A formed plastic shell covers the front of a robot, and its lower edge has to be held to the steel frame without a screw showing outside. Design the piece that joins them, at two places.

From the floor under the drive axle's middle, front −y: the shell is 3 mm ABS, upright here, with its inside at y −212, give or take a few tenths from forming. The frame offers a 2 mm steel wall at y −198, with a 4.5 mm hole at x ±84, z 266. An M4 × 10 cap screw comes through it from behind, and the shell must come off again for service. The shell stays flat to x ±113.

A visitor's push of 150 N on the front may land on one piece alone, and the same pull should not tear it off. Two per robot, 400 a year.

With its glue, the piece fills 14 mm between shell and frame. It is bonded to the shell and takes the screw from behind, so nothing shows outside. It is printed in PA12: small, needed 400 times a year, and easy to bond.

A foot 30 mm square and 4 mm thick gives 886 mm² of glue. 150 N of pull is then 0.17 MPa, and the load spreads over the thin wall. A gap-filling adhesive set in a jig takes up the scatter of the formed wall and keeps the face toward the frame in place. It needs room: a wall that lies 0.3 mm further in leaves only 13.7 mm, too little for a piece as long as the gap. So the piece is 13.5 mm long, and the glue is 0.2 to 0.8 mm thick.

From the foot rises a round boss of 14 mm. It bears on the steel; 150 N on its ring is about 1 MPa.

The screw goes in and out at each service, which a thread in nylon wouldn't stand for long. So the boss has a 5.6 mm seat for a brass M4 insert 8 mm long, with 4 mm of room behind it. The usual insert of this size is melted into a hole that wide; a 5 mm seat would be 0.6 mm too tight. The boss keeps 4.2 mm of wall round it.

The part in CadQuery (millimetres):

```python
"""Chin block. The origin is the middle of its face on the frame, at x ±84, y -198, z 266 on the robot; z here points back, the robot's +y."""

import cadquery as cq

BLOCK = (24, 30)
BLOCK_DEEP = 13.5  # the gap is 14; the rest is for the glue
INSERT_L, INSERT_HOLE = 8, 5.6
BOSS_D = 14


def insert_seat():
    """For a brass M4 insert, with room for the screw's tip behind it."""
    return cq.Workplane("XY").circle(INSERT_HOLE / 2).extrude(-INSERT_L - 4)


def make_chin_block():
    plate = (
        cq.Workplane("XY", origin=(0, 0, -BLOCK_DEEP))
        .rect(BLOCK[1], BLOCK[1])
        .extrude(4)
        .edges("|Z")
        .fillet(4)
    )
    boss = cq.Workplane("XY").circle(BOSS_D / 2).extrude(-BLOCK_DEEP)
    return plate.union(boss).cut(insert_seat())


result = make_chin_block()
```
